A gripper lifts clothes hangers by passing two fingers through the wire hook. You design the narrow one. Its partner is a fork, and the two close into a loop.

Datum: top of the gripper z = 0, down negative; x = 0 midway between the jaws.
- Your jaw's face is x = 30, from z = -73 to -122, with M4 threads at z = -101 and -111 and 3 mm dowels at z = -94 and -118, all at y = 0. It swings 12° about x = 24, z = -73, through a slot 18.2 mm wide.
- The fork's gap is 11 mm wide, centred on y = -15. The hook rests at x = 0, z = -210.
- A conveyor rail's edge lies at y = -37, z = -128.

If the hook slips off the fork, you carry all 50 N: 43 along z and 25 along y. Thin plastic bags brush past. 20 a year.

Plastic film must not snag and the finger must not rust onto clothes, so it is 5 mm stainless 304, laser-cut, bent twice and polished. Polish alone leaves laser-cut edges and corners square, and they can still catch film. So the corners of the outline, the tip's among them, are cut with a radius of 2 mm, and all outer edges are ground to one of 0.5 mm while the blank is flat.

From the jaw it drops, slopes inward at 45° and ends in a level seat at z = -210 that reaches 14 mm past the middle, so the loop stays closed. On the way down it steps 15 mm sideways to meet the fork and stays in front of the rail.

The tongue is 9 mm wide, with 1 mm a side in the fork's gap. If it carries everything, its section with rounded edges sees 43 x 32.5 / 37 = 38 MPa, and the sideways push adds 25 x 41 / 66.6 = 15 MPa. That is about a quarter of yield.

The root is 17 mm wide and clears the gripper's 18.2 mm slot. Two dowels locate it, so the screws only clamp. The lower hole is 3.02 mm; the upper is 3.15 mm and takes up the error of pitch. A laser cannot hold these sizes, so both are drilled and the lower one is reamed.

The part in OpenSCAD (millimetres):

```openscad
// Tongue finger.

$fn = 96;

eps = 0.01;
LEAD_IN = 0.5;  // chamfer at the mouth of bores, seats and sockets
JAW_T = 18;
JAW_FACE = 30;
FINGER_T = 5;
FINGER_ROOT = -90;
FINGER_KNEE = -189;
FINGER_TIP = -215;
FINGER_LAP = 14;
FINGER_Y = -15;
TONGUE_W = 9;
CORNER_R = 2;  // of the outline's corners
EDGE_R = 0.5;  // of the edges round both faces, so that film slides off
FINGER_W = JAW_T - 1;  // at the root, which swings into the slot of the gripper's head
JAW_END = -122;
FINGER_DOWEL_SLIPS = [3.02, 3.15];  // the upper hole takes up the error of pitch
SCREW_CLEAR = 4.5;  // M4

function about(middle, size) = [middle - size / 2, middle + size / 2];
function inset(limits, by) = [limits[0] + by, limits[1] - by];

side = 1;
outer = JAW_FACE + FINGER_T;
middle = side * FINGER_Y;
root = about(0, FINGER_W);
tip = about(middle, TONGUE_W);
taper_end = FINGER_KNEE + 20;
bend_r = 2 * FINGER_T;  // outside radius of the bends

// Slope of the taper's two sides
lean = [for (k = [0, 1]) atan((root[k] - tip[k]) / (JAW_END - taper_end))];

steps = $fn / 8;
turn = [for (i = [0:steps]) i / steps];

// The rounded edge through the thickness: [depth below the outer face, inset of the outline]
rim = concat(
    [for (f = turn) [EDGE_R * (1 - cos(90 * f)), EDGE_R * (1 - sin(90 * f))]],
    [for (f = turn) [FINGER_T - EDGE_R * (1 - sin(90 * f)), EDGE_R * (1 - cos(90 * f))]]
);
rim_back = [for (k = [len(rim) - 1:-1:0]) rim[k]];

function unit(a) = [cos(a), sin(a)];

// A corner is [point, radius, normal before, normal after]; the radius is negative where it is hollow.
// This gives the point at fraction f of its arc, moved into the metal by depth.
function arc(corner, f, depth) =
    let (r = corner[1], a = corner[2], b = corner[3])
    corner[0] - r * (unit(a) + unit(b)) / (1 + cos(b - a))
        + (r - depth) * unit(a + (b - a) * f);

// Sections through the corners of the lap, the bends and the corners of the upright
function lap(right, left) = [for (f = turn) concat(
    [for (e = rim) let (p = arc(right, f, e[1])) [p[1], p[0], FINGER_TIP + e[0]]],
    [for (e = rim_back) let (p = arc(left, f, e[1])) [p[1], p[0], FINGER_TIP + e[0]]]
)];

function bend(corner) = [for (f = turn) concat(
    [for (e = rim) let (p = arc(corner, f, e[0])) [p[0], tip[1] - e[1], p[1]]],
    [for (e = rim_back) let (p = arc(corner, f, e[0])) [p[0], tip[0] + e[1], p[1]]]
)];

function upright(right, left) = [for (f = turn) concat(
    [for (e = rim) let (p = arc(right, f, e[1])) [outer - e[0], p[0], p[1]]],
    [for (e = rim_back) let (p = arc(left, f, e[1])) [outer - e[0], p[0], p[1]]]
)];

function quad(a, b, c, d) = [[a, b, c], [a, c, d]];

// Joins closed sections of equal length into a solid
module skin(sections) {
    n = len(sections[0]);
    last = (len(sections) - 1) * n;
    polyhedron(
        points = [for (s = sections) each s],
        faces = concat(
            [for (i = [0:len(sections) - 2], j = [0:n - 1])
                let (a = i * n, k = (j + 1) % n)
                each quad(a + j, a + n + j, a + n + k, a + k)],
            [for (k = [0:n / 2 - 2])
                each quad(k, k + 1, n - 2 - k, n - 1 - k)],
            [for (k = [0:n / 2 - 2])
                each quad(last + k, last + n - 1 - k, last + n - 2 - k, last + k + 1)]
        ),
        convexity = 6
    );
}

module strip() {
    skin(concat(
        lap([[tip[1], -FINGER_LAP], CORNER_R, -90, 0],
            [[tip[0], -FINGER_LAP], CORNER_R, 270, 180]),
        bend([[outer + FINGER_TIP - FINGER_KNEE, FINGER_TIP], bend_r, -90, -45]),
        bend([[outer, FINGER_KNEE], bend_r, -45, 0]),
        upright([[tip[1], taper_end], -CORNER_R, 0, -lean[1]],
                [[tip[0], taper_end], CORNER_R, 180, 180 - lean[0]]),
        upright([[root[1], JAW_END], CORNER_R, -lean[1], 0],
                [[root[0], JAW_END], -CORNER_R, 180 - lean[0], 180]),
        upright([[root[1], FINGER_ROOT], CORNER_R, 0, 90],
                [[root[0], FINGER_ROOT], CORNER_R, 180, 90])
    ));
}

// A bore through the finger, with a chamfer at its mouth on the jaw's face
module dowel_hole(d) {
    rotate([0, 90, 0]) {
        translate([0, 0, -eps])
            cylinder(d = d, h = FINGER_T + 2 * eps);
        translate([0, 0, -eps])
            cylinder(r1 = d / 2 + LEAD_IN + eps, r2 = d / 2, h = LEAD_IN + eps);
    }
}

difference() {
    strip();

    for (z = inset([JAW_END, FINGER_ROOT], 11))
        translate([JAW_FACE - eps, 0, z])
            rotate([0, 90, 0])
                cylinder(d = SCREW_CLEAR, h = FINGER_T + 2 * eps);

    dowel_z = inset([JAW_END, FINGER_ROOT], 4);
    for (k = [0, 1])
        translate([JAW_FACE, 0, dowel_z[k]])
            dowel_hole(FINGER_DOWEL_SLIPS[k]);
}
```
